A boring machine's head slides on two upright steel columns, and each column stands in one of these: 800 a year. The foot rests on a 3 mm steel base plate, whose top is the datum. An M8 screw comes up through the plate on the column's axis and pulls the column down. The column is 16 mm in diameter, and its end, chamfered 0.5 mm, sits 10 mm above the plate. A return spring, 18 mm inside and 23 mm outside, surrounds the column and rests on the foot 44 mm above the plate. The column presses down with 700 N and sideways with up to 220 N. A sliding fence passes in front, so nothing may extend more than 17 mm from the axis.

Everything here is round about one axis, so I turn it from 6061-T6 bar, bore included, and tumble off the burrs.

The column drops into a bore of 16.05 mm, 34 mm deep. The side load spreads to 220 / (16 × 34) = 0.4 MPa on average, which aluminium takes easily. Under the column a 10 mm floor with a 9 mm hole lets the M8 screw through. The screw clamps plate, floor and column together. Inside the column's chamfer the 700 N bears on a ring of 113 mm², or 6 MPa.

The foot is 31 mm across at the plate, which stays 1.5 mm inside the room limit and spreads the load on the thin sheet. Between 36 and 40 mm up it tapers to 25 mm. That top face supports the full width of the spring's 23 mm coil, and the wall round the column is still 4.5 mm thick.

The model, in CadQuery:

```python
"""Column foot."""

import cadquery as cq

CLEAR = {4: 4.5, 5: 5.5, 6: 6.6, 8: 9}  # clearance holes
SEAT_D, SEAT_TOP_D, SEAT_H, SEAT_CONE, SEAT_FLOOR, SEAT_BORE = 31, 25, 44, (36, 40), 10, 16.05  # column feet

result = (
    cq.Workplane("XZ")
    .polyline([
        (0, 0),
        (SEAT_D / 2, 0),
        (SEAT_D / 2, SEAT_CONE[0]),
        (SEAT_TOP_D / 2, SEAT_CONE[1]),
        (SEAT_TOP_D / 2, SEAT_H),
        (0, SEAT_H),
    ])
    .close()
    .revolve(360, (0, 0, 0), (0, 1, 0))
    .copyWorkplane(cq.Workplane("XY", origin=(0, 0, SEAT_H)))
    .cboreHole(CLEAR[8], SEAT_BORE, SEAT_H - SEAT_FLOOR)
)
```
